When an overheated varistor melts its soldered joint at 199 °C, this part of a surge protector runs 11 mm down, lifts the freed metal strip, covers the joint as an insulating barrier and shows a red flag, hidden until then; 240,000 are needed a year. From the joint's centre on a partition's face, the joint is 9 mm deep front to back and 7 mm high; the 10 mm wide strip rises at 40° from 4 mm above, to a 1.2 mm gap; a rail 1 mm wide and 1.4 mm high runs 9 mm to the rear; and two springs of 1.9 mm bore, 13.5 mm to front and rear and 1.4 mm off the face, press from a wall 26 mm above, together 4.7 N at 21 mm length and 2 N at 32 mm. The bay is 2.8 mm deep, ends 12 mm below and is open in front from 5.6 mm above to 8.2 mm below; the 5.5 x 6 mm window is centred 4 mm below and 1.8 to 3 mm behind the partition's face, and the flag's slot lies 28.3 to 30.1 mm forward.

One moulding does all three jobs: it wedges, insulates and signals. Glass-filled, flame-retardant PA6 is stiff in thin sections, insulates, and is coloured red throughout. It softens not far above 199 °C, so tripping must be tested hot.

- **Blade.** It is 0.8 mm thick, to pass the 1.2 mm gap under the strip, and its leading edge thins to 0.5 mm. It is 18 mm wide and stops 2.8 mm below the joint, covering it with 4.5 mm to spare at each side.
- **Guidance.** A grooved shoe 22 mm long straddles the rail, and a runner slides on the blade's other side. Both meet the bay's end after 11 mm.
- **Springs.** Two arms carry rods 1.6 mm thick and 19.5 mm long. They keep the slender springs from buckling and still fit the 21 mm armed length.
- **Flag.** At 8.6 x 7.4 mm it fills the window at every offset. Before tripping it waits 4.3 mm above the opening.

CAD program (CadQuery, mm):

```python
"""Slider, armed. The joint's centre on the face of the carrier's partition is at (0.9, -26, -7); front is -y, up is +z, and the bay lies toward +x."""

from math import radians, tan
import cadquery as cq

RIB = 1.6
DRAFT = 0.5
PLAY = 0.2
FIT = 0.1
LAND = 0.5
SLACK = 0.3  # where the tolerances of several pieces add up
WINDOW_Z = -11
POCKET, PARTITION, BAY, CARRIER_H, CARRIER_FRONT, CARRIER_WALL = 6.6, 0.9, 2.8, 40, -54.3, 1
BAY_Z = CARRIER_H / 2 - CARRIER_WALL
JOINT_Y = -26
STRIP_T = 0.38
RAMP = 40
KNEE_Z = -3.1
STROKE, BLADE_T, BLADE_TOP, SHOE_TOP, FIN = 11, 0.8, 13, 14, 1
BLADE_X, SLIDER_H, SHOE_END = PARTITION + FIT, BAY - SLACK, STROKE - BAY_Z
BLADE_TIP = KNEE_Z + STRIP_T / 2 * tan(radians(RAMP / 2)) + (FIT + LAND) / tan(radians(RAMP))
RAIL_Y, RAIL_H, SHOE_W, RUNNER_Y, RUNNER_W = JOINT_Y + 9, 1.4, 3.4, JOINT_Y - 9, 1.4
FLAG, FLAG_Y, FLAG_Z = 7.4, CARRIER_FRONT - SLACK, WINDOW_Z + STROKE
CARRIER_X = (PARTITION + BAY - POCKET) / 2  # the carrier's middle
TRIP_SPRING_D = 2.5
SEAT_Z = -2
ROD_D = 1.6
ROD_L = 19.5
TRIP_SPRING_X, TRIP_SPRING_Y = PARTITION + BAY / 2, [JOINT_Y + y for y in (-13.5, 13.5)]  # their thrust runs through the joint
CHANNEL = TRIP_SPRING_D + 2 * PLAY + FIN


def span(y0, y1, z0, z1):
    """A drafted block between limits, from the blade's plane to the right."""
    return (
        cq.Workplane("YZ", origin=(BLADE_X, (y0 + y1) / 2, (z0 + z1) / 2))
        .rect(abs(y1 - y0), abs(z1 - z0))
        .extrude(SLIDER_H, taper=DRAFT)
    )


wedge = (BLADE_T - LAND) / tan(radians(RAMP / 2))

# Blade: its wedge bears on the strip's ramp
slider = (
    cq.Workplane("XZ", origin=(0, RAIL_Y, 0))
    .polyline([
        (BLADE_X, BLADE_TOP),
        (BLADE_X, BLADE_TIP),
        (BLADE_X + LAND, BLADE_TIP),
        (BLADE_X + BLADE_T, BLADE_TIP + wedge),
        (BLADE_X + BLADE_T, BLADE_TOP),
    ])
    .close()
    .extrude(RAIL_Y - RUNNER_Y)
)

# Shoe, runner, and two arms with the springs' guide rods
slider = (
    slider
    .union(span(RAIL_Y - SHOE_W / 2, RAIL_Y + SHOE_W / 2, SHOE_END, SHOE_TOP))
    .union(span(RUNNER_Y - RUNNER_W / 2, RUNNER_Y + RUNNER_W / 2, SHOE_END, SHOE_TOP))
    .union(span(FLAG_Y - FIN / 2, RUNNER_Y, SEAT_Z - RIB, SEAT_Z))
    .union(span(RAIL_Y, TRIP_SPRING_Y[1] + CHANNEL / 2, SEAT_Z - RIB, SEAT_Z))
)
rods = (
    cq.Workplane("XY", origin=(0, 0, SEAT_Z - RIB / 2))
    .pushPoints([(TRIP_SPRING_X, y) for y in TRIP_SPRING_Y])
    .circle(ROD_D / 2)
    .extrude(ROD_L + RIB / 2)
)
rail_slot = (
    cq.Workplane("YZ", origin=(BLADE_X, RAIL_Y, 0))
    .rect(FIN + SLACK, CARRIER_H)
    .extrude(RAIL_H + SLACK)
)
slider = slider.union(rods).cut(rail_slot)

# Flag
flag = (
    cq.Workplane("ZY", origin=(BLADE_X, FLAG_Y - FIN / 2, FLAG_Z))
    .rect(FLAG, FIN)
    .extrude(BLADE_X - (CARRIER_X - FLAG / 2), taper=DRAFT)
)
slider = (
    slider
    .union(span(FLAG_Y - FIN, FLAG_Y, FLAG_Z - FLAG / 2, FLAG_Z + FLAG / 2))
    .union(flag)
)

result = slider
```
